- Job: ties the top of a lift tower together and holds the upper ends of its screw and guide rods.
- Datum: screw axis; z = 0 on the tower's end; +x to the rear.
- Tower: x = -13 to 57, 90 mm wide; M4 threads at (-7.5, ±40.5) and (27.5, ±38), 3.1 mm dowel holes 5 mm deep at (7.5, ±41).
- Lead screw: hangs from a 608 bearing (22 x 7 mm) whose top is held down by a sheet retainer with M3 screws at (±17, 0).
- Rods: 10 mm at y = ±25, to be clamped.
- Front cover: inner face at x = -40.5, 77 mm wide inside, M3 screws at y = ±20.
- Cap: back wall at x = 60, M3 screws at y = ±30. A cable chain bolts on outside it, at x = 62, with M3 screws at y = ±5.
- Loads: 200 N down on the screw and 250 N sideways on each rod.
- 400 needed each year.

Screw and rods must stay parallel or the lift binds, so their three bores are milled in one clamping in a single piece of 6061.

Thickness follows from the bearing: a 7 mm seat from above plus a 5 mm floor makes 12 mm. The floor's 17 mm hole leaves a 2.5 mm ledge all round, on which the outer ring carries the screw's load.

Rods pass right through and are clamped by M4 set screws from the sides, so they can go in from either end. Two 3 mm dowels underneath fix the plate to the tower before the M4 screws pull it down.

In front it narrows to 75 mm, 1 mm inside the cover on each side. At the back a tongue 26 mm wide reaches x = 62, past the cap's wall, so the chain bolts to metal and not to the cap. The M3 threads for cover, cap and chain all lie at mid-thickness.

CAD program (OpenSCAD, mm):

```openscad
// Top plate.

$fn = 96;
EPS = 0.01;

// Rotations that turn +z to each way
UP = [0, 0, 0];
DOWN = [180, 0, 0];
BACK = [0, 90, 0];
FRONT = [0, -90, 0];
FAR = [-90, 0, 0];
NEAR = [90, 0, 0];

function pair(x, y, z) = [[x, -y, z], [x, y, z]];

M3 = 3;
M3_PITCH = 0.5;
M3_CORE = 2.5;
M3_DEEP = 7;  // blind threads in aluminium
M4_CLEAR = 4.5;
SHEET = 1.5;  // thickness of the front cover
LEAD_IN = 0.5;
LOCATOR_D = 3;
LOCATOR_L = 10;
SCREW_BEARING = [8, 22, 7];
TOWER_FRONT = -42;
SLOT_BACK = -13;
TOWER_HALF = 45;
PORT_AT = concat(pair(-7.5, 40.5, 0), pair(27.5, 38, 0));
PROFILE_DOWEL_AT = pair(7.5, 41, 0);
PROFILE_DOWEL_OUT = 4;
FRONT_HIGH_SCREWS = 20;
ROD_D = 10;
ROD_Y = 25;
TOP_T = 12;
TOP_BACK = 57;
TOP_FRONT_HALF = 37.5;
TONGUE = [62, 13];
TOP_CLEAR_D = 17;
RETAINER_SCREW_AT = [[-17, 0, 0], [17, 0, 0]];
CAP_SCREW_Y = 30;
CHAIN_SCREW_Y = 5;
PLINTH_FACE = TOWER_FRONT + SHEET;
TOP_FRONT_SCREW_AT = pair(PLINTH_FACE, FRONT_HIGH_SCREWS, TOP_T / 2);
TOP_BACK_SCREW_AT = concat(
    pair(TOP_BACK, CAP_SCREW_Y, TOP_T / 2),
    pair(TONGUE[0], CHAIN_SCREW_Y, TOP_T / 2)
);

// A rectangle that is symmetric about the x axis, with rounded corners.
module slab(x0, x1, half, r = 0) {
    offset(r = r) offset(delta = -r)
        translate([x0, -half]) square([x1 - x0, 2 * half]);
}

module seats(points, way) {
    for (p = points) translate(p) rotate(way) children();
}

// Holes into a face that looks along way.
module holes(points, way, d, depth) {
    seats(points, way)
        translate([0, 0, -depth]) cylinder(d = d, h = depth + EPS);
}

module through_holes(points, way, d) {
    holes(points, way, d, TOP_T + EPS);
}

// Blind M3 threads, drilled three pitches deeper.
module tapped(points, way) {
    holes(points, way, M3_CORE, M3_DEEP + 3 * M3_PITCH);
    holes(points, way, M3, M3_DEEP);
}

// Reamed holes for dowels that stand out so far.
module dowel_seats(points, way, out) {
    holes(points, way, LOCATOR_D, LOCATOR_L - out + 0.5);
}

module lead_in(points, way, d) {
    seats(points, way)
        translate([0, 0, -LEAD_IN])
            cylinder(r1 = d / 2, r2 = d / 2 + LEAD_IN + EPS, h = LEAD_IN + EPS);
}

ORIGIN = [[0, 0, 0]];

module top_plate_outline() {
    // Round the inner corners
    offset(r = -3.2) offset(delta = 3.2) {
        slab(PLINTH_FACE, 0, TOP_FRONT_HALF, 2);
        slab(SLOT_BACK, TOP_BACK, TOWER_HALF, 3);
        slab(0, TONGUE[0], TONGUE[1]);
    }
}

difference() {
    linear_extrude(TOP_T) top_plate_outline();
    through_holes(ORIGIN, DOWN, TOP_CLEAR_D);
    holes([[0, 0, TOP_T]], UP, SCREW_BEARING[1], SCREW_BEARING[2]);
    lead_in([[0, 0, TOP_T]], UP, SCREW_BEARING[1]);
    through_holes(pair(0, ROD_Y, 0), DOWN, ROD_D);
    lead_in(pair(0, ROD_Y, 0), DOWN, ROD_D);
    through_holes(PORT_AT, DOWN, M4_CLEAR);
    dowel_seats(PROFILE_DOWEL_AT, DOWN, PROFILE_DOWEL_OUT);
    through_holes(RETAINER_SCREW_AT, DOWN, 3);
    tapped(TOP_FRONT_SCREW_AT, FRONT);
    tapped(TOP_BACK_SCREW_AT, BACK);
    holes([[0, -TOWER_HALF, TOP_T / 2]], NEAR, 4, TOWER_HALF - ROD_Y);
    holes([[0, TOWER_HALF, TOP_T / 2]], FAR, 4, TOWER_HALF - ROD_Y);
}
```
